This link joins the elbow of a small robot's right arm to its hand. Distances run from the middle of the elbow axis. Two servo hubs face outward 19.5 mm either side, each with four M2 threads on a 14 mm circle and a centre screw with a head of up to 6.9 mm. Only the hub away from the body is driven; the other turns freely. The elbow's drive, 37 mm wide, reaches 35 mm from the axis and swings into the link as the elbow bends 110°. The hand begins 34 mm down and is 39 mm wide along the axis and 31.6 across. M2 threads enter its two wide-apart faces 39 and 55.5 mm down, 9 either side of the middle. Its rear face has three more, 41 down in the middle and 54 down at 7 either side. A flat cover closes the front. The servo stalls at 3.4 N m; the hand holds 0.1 kg. Yearly number: 1,000.

The elbow's drive folds into this link, so everything between the hubs has to stay open near the axis. A channel does that: two cheeks 39 mm apart inside and a web at the rear. It is laser-cut from 1.5 mm 5052-H32 and bent twice.

The web starts only 33 mm down. Its nearest edge is then 36.6 mm from the axis, and the drive reaches 35. It ends at 60 mm, past the last row of screws.

The cheeks grip the hand on both faces with four countersunk screws each, and the web adds three, so the joint can't rock. They widen from 22 mm at the elbow to 34.6 at the hand and overlap the edges of the cover.

At a stall each screw of the driven hub carries 3400/(4 x 7) = 121 N, or 40 MPa on the sheet. The cheek toward the body has one slot, the outer one two.

CAD program (build123d, mm):

```python
"""Forearm right."""

from collections import namedtuple
from build123d import *

T, FORK_T = 1.5, 2  # the sheet; how deep a countersunk screw's hole is cut from the face, which is right through
R = T  # inside bend radius: one thickness
RELIEF = 1.5
M2_CLEAR = 2.2
M2_SINK = 4.4
SINK_HOLE = 2.4
NUT_H = 1.5
Servo = namedtuple("Servo", "width near far half corner across rows sockets")
STANDARD = Servo(width=25, near=13, far=32, half=15, corner=5, across=9, rows=(-9.5, 12, 28.5), sockets=(18.5, 24))
NEAR_ROW, MID_ROW, FAR_ROW = STANDARD.rows
HORN_CIRCLE = 14
LOW = 4.5
CHEEK_R, CHEEK_HOLE = 11, 8
ARM_SPAN = STANDARD.half + LOW
FOREARM_FROM, FOREARM_TO, PALM_X = 33, 60, STANDARD.width / 2 + NUT_H + 0.3 + T
GRIP_S = 67.5  # elbow to the gripper servo's axis
WALL_SCREWS = [(-7, -54), (7, -54), (0, -41)]
X = Vector(1, 0, 0)
Y = Vector(0, 1, 0)


def front(y):
    """A wall from y to y - T, drawn in x and z."""
    return Plane.XZ.offset(-y)


def side(x):
    """A wall from x to x + T, drawn in y and z."""
    return Plane.YZ.offset(x)


def profile(*corners, mode=Mode.ADD):
    """A polygon; a corner's third number is its radius."""
    if sum(a[0] * b[1] - b[0] * a[1] for a, b in zip(corners, corners[1:] + corners[:1])) < 0:
        corners = corners[::-1]
    with BuildSketch(mode=Mode.PRIVATE) as shape:
        Polygon(*[c[:2] for c in corners], align=None)
        for x, y, radius in (c for c in corners if len(c) == 3):
            fillet(shape.vertices().sort_by_distance((x, y, 0))[0], radius)
    add(shape.sketch, mode=mode)


def both(*corners):
    """The corners of a right half, then those of its mirror image."""
    return (*corners, *((-c[0], *c[1:]) for c in reversed(corners)))


def holes(points, d):
    with Locations(*points):
        Circle(d / 2, mode=Mode.SUBTRACT)


def horn_points(x=0, y=0):
    r = HORN_CIRCLE / 2
    return [(x + r, y), (x, y + r), (x - r, y), (x, y - r)]


def horn_holes(x=0, y=0):
    """Four screws on the horn's circle, and a way through to its centre screw."""
    holes(horn_points(x, y), M2_CLEAR)
    holes([(x, y)], CHEEK_HOLE)


def case_points(servo, rows, at=(0, 0), far=(0, -1)):
    """A servo's case screws in a wall: its axis at `at`, its far end toward `far`."""
    return [(at[0] + row * far[0] + s * servo.across * far[1], at[1] + row * far[1] + s * servo.across * far[0]) for row in rows for s in (-1, 1)]


def countersink(plane, points):
    """Holes and seats for M2 countersunk screws in the face that looks along the plane's normal."""
    with Locations(*[plane.location * Pos(*p) for p in points]):
        Hole(SINK_HOLE / 2, FORK_T)
        Cone(SINK_HOLE / 2, M2_SINK / 2, (M2_SINK - SINK_HOLE) / 2, align=(Align.CENTER, Align.CENTER, Align.MAX), mode=Mode.SUBTRACT)


def bend(wall, a, b, angle, t=T):
    """Bends the edge a to b (metal on its left) toward the wall's normal, or away if negative.
    Gives the flange's plane: y runs up it from the middle of the bend's end."""
    a, b, normal = wall.from_local_coords(a), wall.from_local_coords(b), wall.z_dir
    along = (a - b).normalized()
    hinge = Axis(a + normal * (2 * t if angle > 0 else -t), along if angle > 0 else -along)
    revolve(Face(Wire.make_polygon([a, b, b + normal * t, a + normal * t])), hinge, abs(angle))
    middle = hinge.position + ((a + b) / 2 - hinge.position).rotate(Axis((0, 0, 0), hinge.direction), abs(angle))
    return Plane(middle, along, normal.rotate(Axis((0, 0, 0), hinge.direction), abs(angle)))


PALM_SCREWS = case_points(STANDARD, (MID_ROW, FAR_ROW), (0, -GRIP_S), (0, 1))


def make_forearm_left():
    web, half, edge, root = side(-PALM_X - T), ARM_SPAN - R, PALM_X + T, R - PALM_X
    with BuildPart() as forearm:
        with BuildSketch(web):
            profile(*both((half, -FOREARM_FROM), (half, -FOREARM_TO)))
            holes([(0, -48)], 4.5)
        extrude(amount=T)
        countersink(Plane(web.origin, -Y, -X), WALL_SCREWS)
        bend(web, (half, -FOREARM_TO), (half, -FOREARM_FROM), 90)
        with BuildSketch(front(ARM_SPAN + T)):
            profile((root, -FOREARM_TO), (edge, -FOREARM_TO, 2), (edge, -28, 1), (CHEEK_R, -23, 1), (CHEEK_R, 0), (-CHEEK_R, 0),
                    (-CHEEK_R, -13, 1), (-edge, -16, 1), (-edge, RELIEF - FOREARM_FROM), (root, RELIEF - FOREARM_FROM))
            Circle(CHEEK_R)
            horn_holes()
        extrude(amount=T)
        countersink(Plane((0, ARM_SPAN + T, 0), -X, Y), PALM_SCREWS)
        mirror(about=Plane.XZ)
        with BuildSketch(front(-ARM_SPAN)):  # toward the body
            SlotCenterPoint((0, -38), (0, -43), 7.5)
        extrude(amount=T, mode=Mode.SUBTRACT)
        with BuildSketch(front(ARM_SPAN + T)):  # away from it
            SlotCenterPoint((0, -29), (4, -29), 6)
            SlotCenterPoint((0, -45), (5.5, -45), 6)
        extrude(amount=T, mode=Mode.SUBTRACT)
    return forearm.part


with BuildPart() as forearm:
    mirror(make_forearm_left(), Plane.XZ)

result = forearm.part
```
